- Closes the top of a single-acting lift cylinder, guides its rod and ends the stroke.
- Datum: the top face of the cylinder's neck, 62 outside. From 28 below it the bore is 45; above that the neck is machined to suit this part.
- Rod: 35 mm, chromed. It runs in a split guide ring, 35 × 38 × 9.7, and past a wiper, 35 × 41 × 4.7.
- At full stroke the piston's 42 mm shoulder, round the rod, strikes this part 45 below the datum. With no load on the forks that is up to 19.9 kN, at relief pressure.
- The room above the piston holds air, which must get in and out without dust.
- It may stand up to 30 above the neck.
- Fitters open it on site to change seals.
- 600 a year.

It has to unscrew for repairs and hold 19.9 kN, so it screws into the neck with M48 × 1.5, 16 mm long. I turn it from C45 and cut bore, ring grooves, nose and thread in one chucking, which keeps the guide ring true to the thread and nose.

A 44.9 mm nose below the thread fits the 45 mm bore and carries the guide ring's groove, 38 mm in diameter and 10 mm wide. Its end is the stop. Between its chamfers and the piston's shoulder about 281 mm² bear, which is 71 MPa.

The bore is 35.5 mm, so the rod touches only its guide ring and the wiper. The head, 55 × 24 mm, seats on the neck and holds the wiper in a groove near the top. Between wiper and guide ring an M5 cross hole takes a breather; air reaches it along the rod and through the ring's split. Two 6 mm holes in the head fit a pin spanner.

The model, in FreeCAD:

```python
"""Gland. Guides the rod and ends the stroke; the room above the piston breathes through it. z = 0 is the underside of its head."""

import FreeCAD as App
import Part
from FreeCAD import Vector

SIDES = (-1, 1)
X, Z = Vector(1, 0, 0), Vector(0, 0, 1)
BARREL_D = 55
BARREL_T = 5
ROD_D = 35
BARREL_BORE = BARREL_D - 2 * BARREL_T
GLAND_HEAD = 24
GLAND_THREAD = 48
GLAND_THREAD_L = 20
GLAND_L = 45
THREAD_RELIEF = 4
GLAND_PLAY, RING_PLAY, SPANNER_HOLE, SPANNER_Z, VENT_PORT_Z = 0.1, 0.5, 6, 10, 8
GLAND_GROOVES = {"guide ring": (38, -38, 10), "wiper": (41, 16, 5)}  # diameter, start, width


def holes(d, places, depth):
    """Cylinders for holes that go in from places (point, outward axis), against their axis."""
    return [Part.makeCylinder(d / 2, depth + 1, point + axis, axis * -1) for point, axis in places]


VENT_PORT = (Vector(-BARREL_D / 2, 0, VENT_PORT_Z), X * -1)

nose, bore = BARREL_BORE - GLAND_PLAY, ROD_D + RING_PLAY
chamfer = 1
profile = [
    (bore / 2 + chamfer, -GLAND_L),
    (nose / 2 - chamfer, -GLAND_L),
    (nose / 2, -GLAND_L + chamfer),
    (nose / 2, -GLAND_THREAD_L),
    (GLAND_THREAD / 2 - chamfer, -GLAND_THREAD_L),
    (GLAND_THREAD / 2, -GLAND_THREAD_L + chamfer),
    (GLAND_THREAD / 2, -THREAD_RELIEF),
    (BARREL_BORE / 2, -THREAD_RELIEF),
    (BARREL_BORE / 2, 0),
    (BARREL_D / 2, 0),
    (BARREL_D / 2, GLAND_HEAD - chamfer),
    (BARREL_D / 2 - chamfer, GLAND_HEAD),
    (bore / 2, GLAND_HEAD),
    (bore / 2, -GLAND_L + chamfer),
]
points = [Vector(r, 0, z) for r, z in profile]
part = Part.Face(Part.makePolygon(points + points[:1])).revolve(Vector(0, 0, 0), Z, 360)

cuts = [Part.makeCylinder(d / 2, width, Vector(0, 0, start)) for d, start, width in GLAND_GROOVES.values()]
cuts += holes(5, [VENT_PORT], BARREL_D / 2)
cuts += holes(SPANNER_HOLE, [(Vector(0, s * BARREL_D / 2, SPANNER_Z), Vector(0, s, 0)) for s in SIDES], 3)
for tool in cuts:
    part = part.cut(tool)

result = part
Part.show(result)
```
